- Visible front of a vanity drawer; two sit one above the other on each side of the cabinet.
- Datum: centre of the finished front, seen in the right-hand stack; x to the right.
- Neighbours: a door edge at x -163, the cabinet's outer face at x 160.5, and the next front repeating every 195 mm in height. Gaps should be 1.5 to 3 mm.
- All edges get a 1 mm glued band.
- The drawer box behind is centred at x -6, or x +6 in the left-hand stack. Four 4 x 25 mm screws come through its 12 mm wall, 95 mm to each side of the box's centre and 35 mm above and below.
- A handle is held by two M4 x 25 screws from behind, 105 mm apart on the centre line.
- Splashes, damp.
- 8,000 a year.

One front should serve both stacks, though the box behind sits 6 mm off centre in opposite directions. The screw holes are symmetrical about the horizontal centre line, so turning the front upside down moves them from one hand to the other. The handle holes are central and don't change, and the veneer's level grain looks right both ways.

The finished size is 321 x 192.5 mm, which leaves 2.5 mm to the door and to the next front. The board itself is sawn 2 mm smaller each way, 319 x 190.5 mm, for the bands.

I use 16 mm veneered plywood, lacquered. The box screws reach 13 mm into it, so their 2.8 mm pilots are 13 mm deep and leave 3 mm of unbroken face. The handle's 4.5 mm holes go right through, where the handle's feet hide them.

CAD program (OpenSCAD, mm):

```openscad
// Drawer front. Drawn for the right-hand stack; turned upside down it fits the left.

$fn = 96;

SIDES = [-1, 1];
HEIGHT = 864;
APRON_H = 102;
BASE_H = 372;
CABINET_W = 1210;
CABINET_H = HEIGHT - APRON_H - BASE_H;
GAP = 2.5;
DOOR_X = 281.5;
FRONT_T = 16;
DOOR_H = CABINET_H - GAP;
FRONT_W = CABINET_W / 2 - DOOR_X - GAP;
FRONT_H = (DOOR_H - GAP) / 2;
FRONT_X = (CABINET_W - FRONT_W) / 2;
PULL_PITCH = 105;
M4_CLEAR = 4.5;
OVERLAY = 9.5;
PILOT = 2.8;
BOARD = 18;
BAND = 1;
INNER_W = CABINET_W - 2 * BOARD;
BAY_X = DOOR_X - OVERLAY;
DRAWER_BAY = INNER_W / 2 - BAY_X - BOARD;
BOX_X = (INNER_W - DRAWER_BAY) / 2;
FRONT_SCREWS = [for (x = [-95, 95], z = [-35, 35]) [x, z]];
eps = 0.01;

module front() {
    rotate([90, 0, 0])
        difference() {
            linear_extrude(FRONT_T)
                difference() {
                    square([FRONT_W - 2 * BAND, FRONT_H - 2 * BAND], center = true);
                    for (h = SIDES)
                        translate([h * PULL_PITCH / 2, 0])
                            circle(d = M4_CLEAR);
                }
            for (p = FRONT_SCREWS)
                translate([p[0] + BOX_X - FRONT_X, p[1], -eps])
                    cylinder(d = PILOT, h = FRONT_T - 3 + eps);
        }
}

front();
```
